Four of these join two thruster pods to the hull of an underwater vehicle, two per pod, 40 mm apart; that makes 800 a year. Two 2.4 mm leads must pass through one stud of each pair, from pod to hull, in the dry; all four are to be alike.

Take the hull's flat seat as zero. The pod's flat seat faces it 12.2 mm away. Both seats have a 10.2 mm hole and a face O-ring whose groove is 15.8 mm across outside, which must be covered. On the hull side a flat for an M10 x 1 nut, 5 mm high, lies 9.4 mm inside the seat. On the pod side an M10 x 1 thread begins 2.4 mm beyond the seat and runs 8.2 mm deep.

The nut is tightened to 6 N m. A sideways bump at the pod's stern can pull one stud with 1.0 kN and press on the other with 1.3 kN. Water pressure is 0.76 MPa, salt.

A hexagon 17 mm across flats does three jobs here: it spaces the seats 12.2 mm apart, covers both 15.8 mm grooves, and takes a spanner. Turning from 6061-T6 hexagon bar leaves that collar as it comes; black anodising protects it.

The hull end is 16 mm long, so 1.6 mm stands out beyond the nut. The pod end is 10.5 mm and stops just inside the end of its thread, with a relief 1.5 mm wide and 8.6 mm across at the collar so that the thread runs clear.

A 6 mm bore takes both leads side by side, and its edges are chamfered to spare the insulation. It leaves about 32 mm² at the thread's core. The nut pulls with roughly 6 / (0.2 x 0.01) = 3 kN, which gives 94 MPa. That preload is about three times the bump's pull of 1.0 kN, so the collar stays tight on the hull.

CAD program (CadQuery, mm):

```python
"""Pod stud."""

import math

import cadquery as cq

pod_x = 80
lead_in = 0.4  # chamfer on the bore's mouths
hull_flat = 43.4  # from the hull's axis to its flat seat
stud_d, stud_bore, stud_af, stud_short, stud_long = 10, 6, 17, 10.5, 16  # M10 x 1
stud_relief, relief_w = 8.6, 1.5
pod_flat = 24.4
pod_collar = pod_x - hull_flat - pod_flat


def lathe_section(points):
    """Half section about z from (diameter, z) corners."""
    return cq.Workplane("XZ").polyline([(d / 2, z) for d, z in points]).close()


STUD_LONG = [(stud_d - 1.2, -stud_long), (stud_d, 0.6 - stud_long), (stud_d, 0)]


def stud_short_end(collar):
    top = collar + stud_short
    return [(stud_relief, collar), (stud_relief, collar + relief_w), (stud_d, collar + relief_w), (stud_d, top - 0.6), (stud_d - 1.2, top)]


collar = pod_collar

shank = lathe_section(
    [(0, -stud_long), *STUD_LONG, *stud_short_end(collar), (0, collar + stud_short)]
).revolve(360, (0, 0), (0, 1))

stud = (
    cq.Workplane("XY")
    .polygon(6, stud_af / math.cos(math.pi / 6))
    .extrude(collar)
    .union(shank)
    .faces(">Z")
    .workplane()
    .hole(stud_bore)
    .edges("%CIRCLE")
    .edges(cq.selectors.RadiusNthSelector(0))
    .chamfer(lead_in)
)

result = stud
```
